A paint jug stands sunk in the top of a robot's sheet-metal cover, and this part is the floor and wall of that well. The opening in the 1.2 mm deck is 404 x 176 mm with 24 mm corners; the jug's foot is 401 x 173 mm and stands 15 mm below the deck's upper face, and two support ribs meet the well's underside 174 mm behind and 176 mm ahead of its middle. The paint weighs 92 N, three times that on a bump; spilled paint and wash water must not reach the electronics below, and the firm builds 200 robots a year.

Drawing this pan into the deck would need a press tool, which 200 a year can't pay for. I fold it as a separate tray from 1.2 mm 5052, the deck's thickness, and weld it underneath. Its corner seams are welded tight, and the seam to the deck must be too, all round: beside the jug the pan holds only some 60 ml, and a bigger spill rises past that seam and runs off over the deck.

Outside it measures 408.8 x 180.8 mm. The inner faces of its walls thus stand 1.2 mm beyond the opening, and the deck's edge alone guides the jug, with 1.5 mm of play all round. The walls rise to the deck's underside, which sets the floor at 15 mm below the top.

On a bump the floor takes 276 N from the paint and some 35 N from the jug itself, which weighs about 1.2 kg: 310 N or so in all. The ribs lie near its two ends, and between them the upright walls, welded to the deck, stiffen the long edges. There are no holes in the floor: a drain would lead straight to the electronics.

The part in CadQuery (millimetres):

```python
"""Jug tray. The origin is the middle of the floor's underside, 16.2 below the deck's upper face; X points ahead. COVER_TOP and WELL_FLOOR are heights above the road."""

from math import cos, radians
import cadquery as cq

THIN = 1.2
COVER_TOP = 355
WELL = (404, 176)
WELL_FLOOR = 340

BEND = 2 * THIN  # outer radius
SEAM = 0.25


def fold(length, out, height):
    """A bend and its flange on the -Y side. length: from corner line to corner line; out: from the middle to the flange's outer face."""
    y = BEND - out
    diagonal = cos(radians(45))
    bend = (
        cq.Workplane("YZ")
        .moveTo(y, 0)
        .threePointArc((y - BEND * diagonal, BEND - BEND * diagonal), (y - BEND, BEND))
        .lineTo(y - THIN, BEND)
        .threePointArc((y - THIN * diagonal, BEND - THIN * diagonal), (y, THIN))
        .close()
        .extrude(length / 2 - BEND - SEAM - THIN / 2, both=True)
    )
    flange = (
        cq.Workplane("XY")
        .box(length - 2 * (THIN + SEAM), THIN, height - BEND, centered=(True, False, False))
        .translate((0, -out, BEND))
    )
    return bend.union(flange)


# the corner seams are welded paint-tight, and drawn as folded
wall = COVER_TOP - WELL_FLOOR
length, width = WELL[0] + 2 * BEND, WELL[1] + 2 * BEND
side = fold(length, width / 2, wall)
end = fold(width, length / 2, wall).rotate((0, 0, 0), (0, 0, 1), 90)

well = cq.Workplane("XY").box(*WELL, THIN, centered=(True, True, False))
for flange in (side, end):
    well = well.union(flange).union(flange.rotate((0, 0, 0), (0, 0, 1), 180))

result = well
```
